- Covers the charge socket and main switch on a robot's back. People see it from close by.
- Datum: the hinge axis, level, along y; distances run down the back from it.
- The two controls sit in a well about 59 mm wide, from 11 to 49 mm below the axis. The shell's surface lies about 3.5 mm in from the axis.
- Hinge: two lugs on the shell, 15.4 to 20.4 mm either side of the middle. Each holds a 2 mm steel pin that reaches in to 10.4 mm.
- It has to stay open at about 80° by itself, over a charging plug 28 mm thick, and stay shut when pushed shut.
- Load: its own weight and a finger. Indoors.
- 500 a year.

A spring or a catch would be one more thing to buy and fit. The hinge's own friction can hold so light a leaf, so its holes are reamed to 1.99 mm for 2 mm pins. How long that grip lasts is to be tested.

The flap is moulded in PC-ABS, with the holes reamed afterwards, as they lie across the way it leaves the mould. Then it is painted, with the holes plugged: a film of some 0.02 mm on their walls would be more than the 0.01 mm that gives the grip.

The leaf is 66 mm wide and 2.5 mm thick, and reaches 60 mm below the axis. It overlaps the well by about 3 mm at the sides and 11 mm below, where a finger can lift it. Near the axis it narrows to a tongue 30 mm wide that passes between the lugs.

Two small knuckles stand on the leaf, just inside the lugs. They put the axis level with its outer face, so the inner face lies 2.5 mm in and stays clear of the shell. The edges have 2° of draft.

CAD program (CadQuery, mm):

```python
"""Charge flap. About its inner face: x runs down the back and z outward; the pins' axis runs along y, as high as the leaf is thick."""

import math
import cadquery as cq

FLAP = (60, 33, 2.5)
FLAP_KNUCKLE = (10, 15, 1.99)
drilled = True

(long, half, t), (y0, y1, bore) = FLAP, FLAP_KNUCKLE

leaf = (
    cq.Workplane("XY")
    .moveTo(-t, -y1)
    .lineTo(2 * t, -y1)
    .lineTo(2 * t, -half + 4)
    .tangentArcPoint((2 * t + 4, -half), relative=False)
    .lineTo(long - 10, -half)
    .tangentArcPoint((long, -half + 10), relative=False)
    .lineTo(long, half - 10)
    .tangentArcPoint((long - 10, half), relative=False)
    .lineTo(2 * t + 4, half)
    .tangentArcPoint((2 * t, half - 4), relative=False)
    .lineTo(2 * t, y1)
    .lineTo(-t, y1)
    .close()
    .extrude(t, taper=2)
)

# The knuckle's flanks run from its foot tangent to its round top
r, foot = t - 0.2, t - 0.1
lean = math.acos(r / math.hypot(foot, t)) - math.atan2(t, foot)
u, v = r * math.cos(lean), t + r * math.sin(lean)
draft = 2 * t * math.tan(math.radians(1))

knuckle = (
    cq.Workplane("XZ")
    .moveTo(-foot, 0)
    .lineTo(foot, 0)
    .lineTo(u, v)
    .threePointArc((0, t + r), (-u, v))
    .close()
    .extrude(half, both=True)
    .intersect(
        cq.Workplane("YZ")
        .polyline([(y0 - draft, 0), (y1 - 0.3 + draft, 0), (y1 - 0.3, 2 * t), (y0, 2 * t)])
        .close()
        .extrude(2 * t, both=True)
    )
)

flap = leaf.union(knuckle).union(knuckle.mirror("XZ"))
if drilled:
    flap = flap.cut(cq.Workplane("XZ", origin=(0, 0, t)).circle(bore / 2).extrude(half, both=True))

result = flap
```
